The body of a fanless servo motor joins two end shields 103 mm apart, holds the stator against 7.5 Nm, and sheds its heat; 3,000 are needed a year. Measured from its front end, the stator stack is 59.85 mm long, starts at 25.5 mm and measures 74.16 ±0.045 mm across, with a pocket for a 3 mm pin at mid-length on its -y side, and it must stay fast when both are at 115 °C; the shields enter 5 mm at each end, with spigots of 72.96 mm in front and 73.96 mm behind, and each is held by four M4 screws at ±36, ±20 mm and clocked by a 3 mm dowel, at 20, -36 mm in front and -20, -36 mm behind. Four M6 bolts with 10 mm heads, at ±33.6 mm both ways, hold the motor by its front shield and must be reached from the rear, past the body; the closed motor is to be leak-tested.

One section runs the whole length, so I extrude it in 6063-T6 and machine only ends, bore and holes. A recess of 6.5 mm radius along each corner lets the bolts and their key pass, with about 1.5 mm round the heads.

The stator seat is bored to 74 H7 and the stack shrunk in. Heating both by 95 °C costs 11 x 10⁻⁶ x 95 x 74 = 0.077 mm of the nominal 0.16 mm grip. At the worst tolerances only about 0.01 mm would remain, so a 3 mm pin through the wall secures the stack as well.

In front the bore is 73 mm, and the 0.5 mm step stops the stack at 25.5 mm. All seats are bored in one chucking to keep the rotor's gap even. The wall is 4 mm at mid-face, and about 2 mm remains on both sides of the M4 threads. An M4 port near the front serves the leak test, and an M4 x 4 set screw then closes it. This screw and the stator's pin are set in sealant, since both their holes go through the wall.

The part in CadQuery (millimetres):

```python
"""Housing."""

import cadquery as cq

LEAD = 0.5  # lead-in chamfer
EDGE = 0.3  # broken edge
PITCH = {2.5: 0.45, 3: 0.5, 4: 0.7, 5: 0.8, 6: 1, 17: 1}
FLANGE_L = 22
RING_L = 52
ADAPTER_L = 34
PLATE_T = 5
SQUARE = 82
SHIELD_T = 8
HOUSING_L = 103
CROWN, LAND, RECESS_R, LAND_R = 1.4, 27, 6.5, 1.5
PORT_AT = (12, 9)  # leak-test port, tapped M4: across, along the housing
TIE_AT = (36, 20)
TIE_DEPTH = 10
SHIELD_DOWEL, FRONT_DOWEL_AT, REAR_DOWEL_AT = (3, 8), (20, -36), (-20, -36)
FRONT_SPIGOT_D = 73
STATOR_D = 74
STACK_L = 60
STATOR_SHEET_T = 0.35
STATOR_COUNT = round(STACK_L / STATOR_SHEET_T)
STATOR_L = STATOR_COUNT * STATOR_SHEET_T
STATOR_PIN = (3, 6)
X_ADAPTER = FLANGE_L + RING_L
X_PLATE = X_ADAPTER + ADAPTER_L
X_MOTOR = X_PLATE + PLATE_T
X_HOUSING = X_MOTOR + SHIELD_T
X_STACK = X_MOTOR + 33.5


def corners_of(x, y):
    return [(x, y), (-x, y), (-x, -y), (x, -y)]


TIE_HOLES = corners_of(*TIE_AT)


def turned(outline):
    """A solid of revolution about Z from (diameter, z) points."""
    points = [(d / 2, z) for d, z in outline]
    return cq.Workplane("XZ").polyline(points).close().revolve(360, (0, 0, 0), (0, 1, 0))


def face_down(tool):
    return tool.rotate((0, 0, 0), (1, 0, 0), 180)


def drill_depth(size, depth):
    return depth + 3 * PITCH[size]


def tapped(size, depth):
    """A blind thread from z = 0 down, with its core hole."""
    core, deep = size - PITCH[size], drill_depth(size, depth)
    return turned([(0, 0), (size, 0), (size, -depth), (core, -depth), (core, -deep), (0, -deep - 0.18 * core)])


def pilot_drill(d):
    return round(d - 0.2, 1)


def reamed(d, depth):
    """A blind dowel hole from z = 0 down, with its lead-in and pilot hole."""
    pilot = pilot_drill(d)
    return turned([
        (0, 0), (d + 2 * EDGE, 0), (d, -EDGE), (d, -depth),
        (pilot, -depth), (pilot, -depth - 1), (0, -depth - 1 - 0.18 * pilot)])


def motor_outline():
    """Four crowned faces, with a recess along each corner for the flange bolts."""
    middle, edge, land = SQUARE / 2, SQUARE / 2 - CROWN, LAND
    return (
        cq.Workplane("XY")
        .moveTo(edge, -land)
        .threePointArc((middle, 0), (edge, land))
        .lineTo(land, land)
        .lineTo(land, edge)
        .threePointArc((0, middle), (-land, edge))
        .lineTo(-land, land)
        .lineTo(-edge, land)
        .threePointArc((-middle, 0), (-edge, -land))
        .lineTo(-land, -land)
        .lineTo(-land, -edge)
        .threePointArc((0, -middle), (land, -edge))
        .lineTo(land, -land)
        .close()
    )


STACK_STOP = X_STACK - X_HOUSING
HOUSING_INSIDE = [
    (0, 0), (FRONT_SPIGOT_D + 2 * LEAD, 0), (FRONT_SPIGOT_D, 1), (FRONT_SPIGOT_D, STACK_STOP), (STATOR_D, STACK_STOP),
    (STATOR_D, HOUSING_L - 1), (STATOR_D + 2 * LEAD, HOUSING_L), (0, HOUSING_L)]
DOWEL_IN = SHIELD_DOWEL[1] - 2.5

housing = (
    motor_outline()
    .extrude(HOUSING_L)
    .edges("|Z")
    .filter(lambda e: max(abs(e.Center().x), abs(e.Center().y)) < LAND + 1)
    .fillet(RECESS_R)
    .edges("|Z")
    .filter(lambda e: max(abs(e.Center().x), abs(e.Center().y)) > SQUARE / 2 - 2)
    .fillet(LAND_R)
    .cut(turned(HOUSING_INSIDE))
)

tie_hole = tapped(4, TIE_DEPTH)
for x, y in TIE_HOLES:
    housing = housing.cut(face_down(tie_hole).translate((x, y, 0)))
    housing = housing.cut(tie_hole.translate((x, y, HOUSING_L)))

dowel_hole = reamed(SHIELD_DOWEL[0], DOWEL_IN)
housing = housing.cut(face_down(dowel_hole).translate((*FRONT_DOWEL_AT, 0)))
housing = housing.cut(dowel_hole.translate((*REAR_DOWEL_AT, HOUSING_L)))

housing = housing.cut(cq.Workplane("XZ").moveTo(*PORT_AT).circle(4 / 2).extrude(-SQUARE))

result = (
    housing
    .copyWorkplane(cq.Workplane("XZ", origin=(0, -SQUARE / 2, 0)))
    .pushPoints([(0, STACK_STOP + STATOR_L / 2)])
    .cskHole(STATOR_PIN[0], STATOR_PIN[0] + 2 * EDGE, 90, depth=STATOR_PIN[1])
)
```
